Five thin wires leave a flat motor through a notch in its lid, just under the spinning rotor. This part must keep them down, even when someone tugs at them. Heights are from the housing's flange, radii from the motor's axis.

- Floor: 0.8 mm high out to radius 41.2, and 0 beyond.
- Lid wall: from radius 41.2 to 42.5. Its notch is 14 mm wide with its roof at 3.5 mm.
- Rotor: its lower edge runs at 5 mm. The winding reaches out to radius 36.
- Wires, with their centres at 1.5 mm: three of 1.4 mm, at -2.5, 0 and 2.5 mm across the notch; two of 0.8 mm, side by side about 4.8 mm.
- The wires are already in place and can't be threaded.
- Winding at up to 90 °C.
- Needed: 1,600 a year.

The wires are there first, so the part is a comb that is set down over them, with slots open below. Silicone stands the winding's 90 °C and gives enough to grip. It is pressed in a mould that parts on the top face.

The slots are 1.3 mm wide for the 1.4 mm leads, and their roofs sit 0.1 mm lower than the leads' tops. One slot of 1.7 mm takes both thin wires. It is 1 mm high above the floor, so it keeps these 0.8 mm wires down but doesn't grip them. The comb and all five wires are therefore bedded in neutral-cure silicone sealant, which holds the thin ones against a tug.

The comb stands 3.9 mm high under a roof at 3.5, so the lid squeezes it by 0.4 mm. Inside the lid it still passes 1.1 mm below the rotor.

It can't wander either way. Its head, inside the lid, is 18 mm wide and can't follow a wire out through the 14 mm notch. Its foot drops over the floor's step and can't slide inward. The head starts at radius 36.4, which is 0.4 mm clear of the winding.

CAD program (CadQuery, mm):

```python
"""Lead guard. The motor's axis is z, the housing's flange lies at z = 16.5, and the lid's notch is on the -x side."""

import cadquery as cq

FLANGE_R = 47
FLANGE_TOP = 16.5
SPIGOT_H = 0.8
LID_BORE = 82.4
LID_D = 85
LEAD_NOTCH_W = 14
LEAD_NOTCH_Z = 20
GUARD_R, GUARD_W, GUARD_SQUEEZE, PHASES_Y, THERMISTOR_Y = 36.4, 18, 0.4, (-2.5, 0, 2.5), 4.8  # a rubber comb in the lid's notch holds the motor's leads down, under the rotor
PHASE_D = 1.4
WIRE_D = 0.8
LEAD_Z = FLANGE_TOP + SPIGOT_H + PHASE_D / 2  # the motor's leads lie on the housing

floor, top = FLANGE_TOP + SPIGOT_H, LEAD_NOTCH_Z + GUARD_SQUEEZE


def arc_block(inner, outer, width, z):
    strip = cq.Workplane("XY", origin=(-LID_D, 0, z)).box(LID_D, width, top - z, centered=(False, True, False))
    return cq.Workplane("XY", origin=(0, 0, z)).circle(outer).circle(inner).extrude(top - z).intersect(strip)


guard = arc_block(GUARD_R, LID_BORE / 2, GUARD_W, floor).union(
    arc_block(LID_BORE / 2, LID_D / 2, LEAD_NOTCH_W, FLANGE_TOP)
)

slot_h = top - FLANGE_TOP
for y, width, d in [(y, PHASE_D - 0.1, PHASE_D) for y in PHASES_Y] + [(THERMISTOR_Y, 2 * WIRE_D + 0.1, WIRE_D)]:
    slot = (
        cq.Workplane("XY", origin=(-FLANGE_R, y, LEAD_Z + d / 2 - 0.1 - slot_h))
        .box(FLANGE_R, width, slot_h, centered=(False, True, False))
        .edges("|X")
        .fillet(0.5)
    )
    guard = guard.cut(slot)

result = guard
```
